We need a cross-piece between the two side rails of a drone's frame. It stands between the battery and the fertiliser hopper and ties the rails together.

The rails' inner faces are 322 mm apart. Each has two M5 threads, one 19 mm above and one 19 mm below the rail's middle; call their position x = 0, with x forward. The battery's front comes to x = -28. The hopper, 300 mm wide and centred, comes back to x = 5. Nothing may touch either of them, screw heads included.

When crews lift the frame by its rails, the piece sees up to 200 N along its length, pulling or pushing. It lives in wet fertiliser dust and is hosed down. We build 200 a year.

The piece has to cross a narrow gap and still offer two screws to each rail. A bent sheet does both: a web across, and a flange at each end that lies flat on the rail. I cut it by laser from 3 mm 5052, which bends well and resists the fertiliser once anodised.

The web stands 24 mm behind the screws, near the battery, where the hopper leaves room. The flanges run forward 34 mm. They pass outside the hopper, with about 5 mm between it and the button heads.

The web is 56 mm high, which takes screws 38 mm apart. Three windows of 70 x 26 mm remove over a quarter of its area. The screws pull 22.5 mm off the web's middle plane, so the load bends it: 4.5 N m over the 45 mm³ left beside a window makes about 100 MPa, which 5052 bears. The inside bend radius equals the sheet's thickness.

The model, in CadQuery:

```python
"""Divider. Here x = 0 is the web's rear face, and the screws are at x = 24."""

import cadquery as cq

SIDES = (1, -1)  # left, right
CLEAR = {3: 3.4, 4: 4.5, 5: 5.5, 6: 6.6, 8: 9.0}
RAIL_Y = 186
RAIL_W = 25
BEAM_L = 2 * (RAIL_Y - RAIL_W)

SHEET_T = 3
DIVIDER_X, DIVIDER_H, DIVIDER_FLANGE = -100, 56, 34
DIVIDER_SCREWS = [(DIVIDER_X + 24, s * 19) for s in SIDES]


def divider_windows():
    return (
        cq.Workplane("YZ")
        .pushPoints([(y, 0) for y in (-90, 0, 90)])
        .slot2D(70, 26)
        .extrude(SHEET_T)
    )


half = BEAM_L / 2
inside = (
    cq.Workplane("XY", origin=(SHEET_T, 0, 0))
    .box(DIVIDER_FLANGE, BEAM_L - 2 * SHEET_T, DIVIDER_H, centered=(False, True, True))
    .edges("|Z and <X")
    .fillet(SHEET_T)
)
screw_holes = (
    cq.Workplane("XZ", origin=(0, half, 0))
    .pushPoints([(x - DIVIDER_X, z) for x, z in DIVIDER_SCREWS])
    .circle(CLEAR[5] / 2)
    .extrude(BEAM_L)
)
divider = (
    cq.Workplane("XY")
    .box(DIVIDER_FLANGE, BEAM_L, DIVIDER_H, centered=(False, True, True))
    .edges("|Z and <X")
    .fillet(2 * SHEET_T)
    .cut(inside)
    .cut(divider_windows())
    .cut(screw_holes)
)

result = divider
```
